A lineman pulls a lever outside a sealed cover to wind a spring inside. This shaft carries the pull inward. Depths count forward from the rear plate's inner face.

- Bushes of 14 mm bore at depths -8 to 6 and 84 to 98.
- A one-way roller clutch, 14 mm bore, at depths -36 to -10. Its rollers run directly on the shaft and pass on 14 N m.
- A stop arm, 12 mm wide, centred at depth 25 and held by a 5 mm cross pin at 111.5°. Against its stop the lineman may put 25 N m on the shaft.
- Two O-rings, 14 mm inside, at depths 155 and 160. They go on from the outer end after the shaft is in.
- The lever, 4 mm thick with a 10.7 mm square hole, sits at depth 200 at 149.5°, under an M10 nut.
- Outer end in the weather; 1,200 a year.

Two needs set the material: rollers running on the bare shaft want a hard surface, and the outer end must not rust. Stainless 440C, hardened and passivated, covers both in ordinary weather, so no sleeve or plating is needed. Salt air pits it, so near the sea the outer end must be kept greased.

The shaft is turned at 14 mm nearly throughout, with 0.04 mm of running clearance in the bushes and only 0.01 mm under the clutch. Grooves 12 mm across take E-clips on both sides of the rear bush and behind the clutch.

The weakest place under the lineman's 25 N m is the lever's square. Its torsion modulus is 0.208 x 10.5³ = 241 mm³, which gives 104 MPa nominal. At the cross hole about 375 mm³ is left, which gives 67 MPa.

At the lever the shaft drops to 13 mm and carries a 10.5 mm square, turned to the lever's angle. A 2 mm cone leads up from there to full size, so the square's edges pass through the O-rings without touching them and the cone spreads them gently. An M10 thread ends the shaft.

The part in build123d (millimetres):

```python
"""Charging shaft."""

import math
from build123d import *

UP = (Align.CENTER, Align.CENTER, Align.MIN)
RIGHT, LEFT, REAR, FRONT, ABOVE, BELOW = (Vector(v) for v in ((1, 0, 0), (-1, 0, 0), (0, 1, 0), (0, -1, 0), (0, 0, 1), (0, 0, -1)))


def polar(radius, angle):
    return Vector(radius, 0).rotate(Axis.Z, angle)


def heading(v):
    return math.degrees(math.atan2(v.Y, v.X))


SEAL_LEAD = (0.5, 2)  # the cone that leads a shaft into its O-rings: height, length
HAND_Y = -478
HAND_ANGLE = 149.5
HAND_SWING = 60
HAND_T = 4
RUN = 0.04
MECH_Y = -278
PLATE_T = 5
GEAR_WIDE = 10
GEAR_DEPTH = -26
HAND_D = 14
BUSH_FLANGE = 3
HAND_SQUARE = 10.5
PILLAR_D = 16
RETURN_ARM = 40
RETURN_ANGLE = 60
RETURN_HALF = 7
RETURN_DEPTH = 25
RETURN_PIN = 5
HAND_STOP = Vector(RETURN_ARM - 2, RETURN_HALF + PILLAR_D / 2)
RETURN_FORK = HAND_SWING / 2 + heading(HAND_STOP)  # from the stop arm's angle to its cross pin's
CLIPS = {4: (9, 0.7), 8: (16, 1), 9: (18.5, 1.1), 12: (23, 1.3)}  # by groove: outside, thickness
BUSHES = {12: 8, 14: 14, 20: 15}  # by bore: length
UNDERCUTS = {8: (6, 2), 10: (7.7, 3), 12: (9.4, 2.7), 16: (13, 3.5)}  # behind a thread: diameter, width


def outline(*points, plane=Plane.XY):
    """A polygon; a third number rounds that corner."""
    with BuildSketch() as sketch:
        with BuildLine():
            Polyline(*[tuple(p)[:2] for p in points], close=True)
        make_face()
        for p in points:
            if isinstance(p, tuple) and len(p) == 3:
                fillet(sketch.vertices().sort_by_distance(p[:2])[0], p[2])
    face = sketch.face()
    return plane * (face if face.normal_at().Z > 0 else -face)


def turn(*points, mode=Mode.ADD):
    """Revolves (radius, z) points about z."""
    revolve(outline(*points, plane=Plane.XZ), Axis.Z, mode=mode)


def shaft(start, *steps, bore=0, edge=0.0, mode=Mode.ADD):
    """A stepped round from z = start; each step is (diameter, the z at which it ends)."""
    points, z = [], start
    for d, end in steps:
        points += [(d / 2, z), (d / 2, end)]
        z = end
    if edge:
        first, last = points[0][0], points[-1][0]
        points = [(first - edge, start), (first, start + edge), *points[1:-1], (last, z - edge), (last - edge, z)]
    turn((bore / 2, start), *points, (bore / 2, z), mode=mode)


def bore(d, at, way, depth):
    with Locations(Plane(at, z_dir=way)):
        Cylinder(d / 2, depth, align=UP, mode=Mode.SUBTRACT)


def cross_hole(d, z, angle=0):
    bore(d, polar(-30, angle) + ABOVE * z, polar(1, angle), 60)


def flats(across, zs, count, angle=0):
    """Mills flats round z; the first looks toward angle."""
    with Locations((0, 0, sum(zs) / 2)), PolarLocations(across / 2 + 10, count, angle):
        Box(20, 40, abs(zs[1] - zs[0]), mode=Mode.SUBTRACT)


def stud(d, start, long):
    """Steps of a shaft that ends in a thread."""
    return [(UNDERCUTS[d][0], start + UNDERCUTS[d][1]), (d, start + long)]


def seal_lead(d, seat, end):
    """From its seat on, a shaft is thinner than the bore of its O-rings, and a cone of 14 degrees spreads them."""
    r, (high, long) = d / 2, SEAL_LEAD
    turn((r, seat - long), (r - high, seat), (r - high, end), (r, end), mode=Mode.SUBTRACT)


def grooved(d, groove, starts, end):
    """Steps of a shaft with an E-clip groove from each start."""
    return [step for z in starts for step in ((d - RUN, z), (groove, z + CLIPS[groove][1] + 0.05))] + [(d - RUN, end)]


def clip_depths(d, groove):
    """E-clips on both sides of the rear bush."""
    return [-PLATE_T - BUSH_FLANGE - CLIPS[groove][1] - 0.15, BUSHES[d] - BUSH_FLANGE - PLATE_T + 0.1]


def pinion_clip():
    """The E-clip behind the roller clutch; before it stands that of the rear bush."""
    return GEAR_DEPTH - GEAR_WIDE - CLIPS[12][1] - 0.15


race = HAND_D - 0.01

seat, clips = MECH_Y - HAND_Y, [pinion_clip(), *clip_depths(HAND_D, 12)]
end = seat + HAND_T - 0.2
steps = [(race if z == clips[1] else d, z) for d, z in grooved(HAND_D, 12, clips, end)]
with BuildPart() as part:
    shaft(clips[0] - 3, *steps, *stud(10, end, 20), edge=1)
    seal_lead(HAND_D, seat, end)
    flats(HAND_SQUARE, (seat, seat + HAND_T), 4, HAND_ANGLE)
    cross_hole(RETURN_PIN, RETURN_DEPTH, RETURN_ANGLE + RETURN_FORK)

result = part.part
```
